Between the wheeled chassis and the deck of a site forklift is a narrow waist. Four of these parts, on the diagonals, make it rigid. Radii are from the waist's upright axis, heights from the chassis plate's top.

- Below: a chassis plate 470 × 590 mm, with a drum 190 mm across and 51 mm high at its centre.
- Above: a flange 776 mm square with R25 corners, its underside at 175 mm. A neck 140 mm across hangs from it down to 103 mm.
- Keep the middle open between drum and neck.
- Load on each front one, with the forks loaded and out: 4.5 kN downward at a radius of about 350 mm.
- All joints are permanent. Rain and wet dust reach the part.
- 80 a year.

A flat plate on edge is the simplest stiff link here, so the gusset is laser-cut from 10 mm S235, which welds easily to chassis and flange.

The foot runs from the drum out to a radius of 315 mm, just inside the chassis plate's edge. The top runs from the neck to 528 mm; the flange's corner is at 538 mm, so about 10 mm remains for the weld. The outer edge slopes straight between the two.

A slot 57 mm high reaches out to a radius of 292 mm and keeps the middle open. It leaves two limbs joined at the outside. The narrowest section, from the slot's lower corner to the sloping edge, is 60 mm. The load acts about 50 mm from its centre: 4,500 × 50 / 6,000 mm³ = 38 MPa in bending. That corner is rounded to R24, because a sharp one would start a crack under repeated loading.

The model, in build123d:

```python
"""Gusset. x runs out from the pedestal's axis, y up from the chassis plate."""

import math
from build123d import *

CHASSIS_TOP = 315
GUSSET_T, GUSSET_FOOT, GUSSET_TIP, SLOT_Z, SLOT_END = 10, 315, 540, (361, 418), 292
DRUM_D = 190
NECK_D = 140
DECK_UNDER = 490


def shape(points, mode=Mode.ADD):
    """A polygon of the open sketch."""
    area = sum(a[0] * b[1] - a[1] * b[0] for a, b in zip(points, points[1:] + points[:1]))
    Polygon(*(points if area > 0 else points[::-1]), align=None, mode=mode)


def round_off(sketch, points, radius):
    fillet([min(sketch.vertices(), key=lambda v: math.dist((v.X, v.Y), p)) for p in points], radius)


low, high, top = (z - CHASSIS_TOP for z in (*SLOT_Z, DECK_UNDER))
with BuildPart() as gusset:
    with BuildSketch() as outline:
        shape([(DRUM_D / 2, 0), (GUSSET_FOOT, 0), (GUSSET_TIP - 12, top - 6), (GUSSET_TIP - 12, top), (NECK_D / 2, top), (NECK_D / 2, high), (SLOT_END, high), (SLOT_END, low), (DRUM_D / 2, low)])
        round_off(outline, [(SLOT_END, high), (SLOT_END, low)], 24)
    extrude(amount=GUSSET_T)

result = gusset.part
```
